Inside the base of a delivery robot, a computer and a circuit board lie above the battery. Design the support for both; 1,000 are needed a year.

Datum: the robot's middle, at the height of four M5 threads in the frame's pillars.

- Pillars: 20 mm square, at x = ±84. Their inner faces lie at y = ±186, with the threads on their centre lines.
- Computer: 0.9 kg and 45 mm high, with M4 screws from above at (±73,−140) and (±73,−50).
- Board: 180 × 130 mm, 0.2 kg, with M3 screws from above at (±84,41), (±84,159), (16,159) and (0,41). Its solder side must stand clear of metal.
- Below: the battery's cover, 174 mm wide, with its top at −20.5.
- Above: a deck at +48.
- Cables pass at the sides; stay within x = ±100.
- Knocks from door sills; dry.

Little weight has to span 372 mm, with a battery cover close below and a computer that needs 45 mm above. A flat sheet would drum at every sill, so the stiffness must come from the edges. I use 1.5 mm aluminium, laser cut and bent.

Both long edges turn down by 12 mm, outside the battery's cover, where there is room. They raise the second moment of area from about 54 to 1,370 mm⁴, some 25 times.

At each end two tabs turn up by 22 mm against the pillars, with 5.5 mm holes for the M5 screws. The sheet then lies 13 mm below these screws, and the computer fits under the deck. Between the tabs the end is cut back.

The computer's four holes are 5.4 mm wide, for pressed-in M4 nuts. The board's six are 4.2 mm, for pressed-in standoffs that lift it off the metal. The screws of both units are then driven from above.

CAD program (CadQuery, mm):

```python
"""Shelf. z = 0 is the underside of the sheet, 13 mm below the M5 threads in the pillars."""

import cadquery as cq


def pairs(*places):
    """Each place with its mirror image across x = 0."""
    return [(side * x, *rest) for x, *rest in places for side in (1, -1)]


def grid(x, y, about=(0, 0)):
    """The four corners at x and y from a middle."""
    return [(about[0] + a, about[1] + b) for a, b in pairs((x, -y), (x, y))]


CLEAR = {2: 2.4, 3: 3.4, 4: 4.5, 5: 5.5, 6: 6.6, 10: 10.5}  # ISO 273 clearance holes
CLINCH_NUT_D, CLINCH_POST_D = 5.4, {3: 4.2, 4: 7.1}
PROFILE = 20
PILLARS = pairs((84, -196), (84, 196), (165, -92))
SHEET_T = 1.5
SHELF_Z, SHELF_HALF, SHELF_LIP, SHELF_TAB, SHELF_SCREW_Z = 168, 97, 12, 22, 181
COMPUTER_Y = -95
COMPUTER_HOLES = (73, 45)
POWER_BOARD_Y = 100
POWER_BOARD_HOLES = [*grid(84, 59), (16, 59), (0, -59)]
FAR = 700


def channel(length, width, height):
    """A sheet along x with both long sides bent up; the inside radius is the sheet's thickness."""
    outside = (
        cq.Workplane("XY")
        .box(length, width, height, centered=(True, True, False))
        .edges("|X and <Z")
        .fillet(2 * SHEET_T)
    )
    inside = (
        cq.Workplane("XY", origin=(0, 0, SHEET_T))
        .box(length + 2, width - 2 * SHEET_T, height, centered=(True, True, False))
        .edges("|X and <Z")
        .fillet(SHEET_T)
    )
    return outside.cut(inside)


COMPUTER_SCREWS, POWER_BOARD_SCREWS = grid(*COMPUTER_HOLES, (0, COMPUTER_Y)), [(x, y + POWER_BOARD_Y) for x, y in POWER_BOARD_HOLES]
SHELF_END = PILLARS[2][1] - PROFILE / 2

pillar_x, lip_half = PILLARS[0][0], SHELF_END - 16

# sheet with the end tabs, open between the pillars
shelf = channel(2 * (SHELF_HALF - 2 * SHEET_T - 1), 2 * SHELF_END, SHELF_TAB).cut(
    cq.Workplane("XY")
    .pushPoints([(0, SHELF_END), (0, -SHELF_END)])
    .box(2 * pillar_x - PROFILE, 12, FAR)
)

# lips down the long sides
lips = (
    channel(2 * lip_half, 2 * SHELF_HALF, SHELF_LIP)
    .rotate((0, 0, 0), (1, 0, 0), 180)
    .rotate((0, 0, 0), (0, 0, 1), 90)
    .translate((0, 0, SHEET_T))
)
shelf = shelf.union(lips)

# clinch nuts and posts
for d, places in ((CLINCH_NUT_D, COMPUTER_SCREWS), (CLINCH_POST_D[3], POWER_BOARD_SCREWS)):
    shelf = shelf.cut(cq.Workplane("XY").pushPoints(places).circle(d / 2).extrude(SHEET_T))

# pillar screws through the tabs
shelf = shelf.cut(
    cq.Workplane("XZ")
    .pushPoints([(x, SHELF_SCREW_Z - SHELF_Z) for x in (pillar_x, -pillar_x)])
    .circle(CLEAR[5] / 2)
    .extrude(FAR / 2, both=True)
)

result = shelf
```
